Round a fixed steel journal of 79.76 mm, a chip door turns 48° to and fro at each tool change, a million changes long, and needs a bearing that nobody has to grease. From the fixed thrust face at the journal's foot, the door's aluminium hub has an 88 mm bore from 3 to 38 mm up and must be carried at its lower edge, inside a recess of 136 mm; the carrier's underside is 39 mm up, and the journal keeps its full diameter to 37 mm up. The door, hub and arm weigh 7 kg and tilt with about 7 N m, the rim at 328 mm radius has 4 mm of air to a fixed shroud, coolant reaches the joint, and 500 are built a year.

Slow, light and wet: that suits a plain plastic bush. I turn it from acetal, which runs dry on steel and hardly swells in coolant. Nylon would take up water and eat into the play.

The wall is 4 mm. The outside is 88.08 mm, a press fit in the hub, and the 80 mm bore closes by about as much when the bush goes in. That leaves 0.16 mm on the journal. The door tips over the edge of the bush's flange, at 49 mm radius, so over the 36 mm where bore and journal are both full this lets its rim drop by 0.16 / 36 × (328 − 49) = 1.2 mm, well inside the 4 mm gap.

A flange of 98 mm, 3 mm thick, carries the hub on the thrust face. On its sliding face of roughly 2,260 mm² the 70 N of weight are only 0.03 N/mm² on average, but they don't spread evenly. At the flange's 49 mm radius they hold 3.4 N m of the 7 N m of tilt, so the flange bears on its edge toward the door, and the bore takes the other 3.6 N m, about 100 N at each end of its 36 mm. Even on a strip only 5 mm long that is 100 / (80 × 5) = 0.25 N/mm², still little for acetal. The upper end stops 0.5 mm under the carrier, so the door can't rise further than that, and if it is pushed up, plastic touches the iron first.

The part in CadQuery (millimetres):

```python
"""Door bush. Pressed into the hub from below.

The thrust face that it slides on is at z = BUSH_Z, 153 mm above the origin.
"""

import cadquery as cq

LEAD_IN = 1  # chamfer at the mouth of a bore
BASE_Z = 192
DOOR_TOP = 150
SHROUD_GAP = 7
SHROUD_TOP = DOOR_TOP - SHROUD_GAP
SLEEVE_D = 80
SLEEVE_FLANGE = 10
BUSH_D = 88


def turned(profile):
    """A body of revolution about z, from (radius, z) points."""
    return cq.Workplane("XZ").polyline(profile).close().revolve(360, (0, 0), (0, 1))


BUSH_GRIP = 0.08
BUSH_Z, BUSH_FLANGE, BUSH_FLANGE_D = SHROUD_TOP + SLEEVE_FLANGE, 3, 98

bore, seat, flange, top = SLEEVE_D / 2, (BUSH_D + BUSH_GRIP) / 2, BUSH_FLANGE_D / 2, BASE_Z - 0.5
bush = turned(
    [
        (bore + LEAD_IN, BUSH_Z),
        (flange, BUSH_Z),
        (flange, BUSH_Z + BUSH_FLANGE),
        (seat, BUSH_Z + BUSH_FLANGE),
        (seat, top - 1),
        (seat - 0.5, top),
        (bore, top),
        (bore, BUSH_Z + LEAD_IN),
    ]
)

result = bush
```
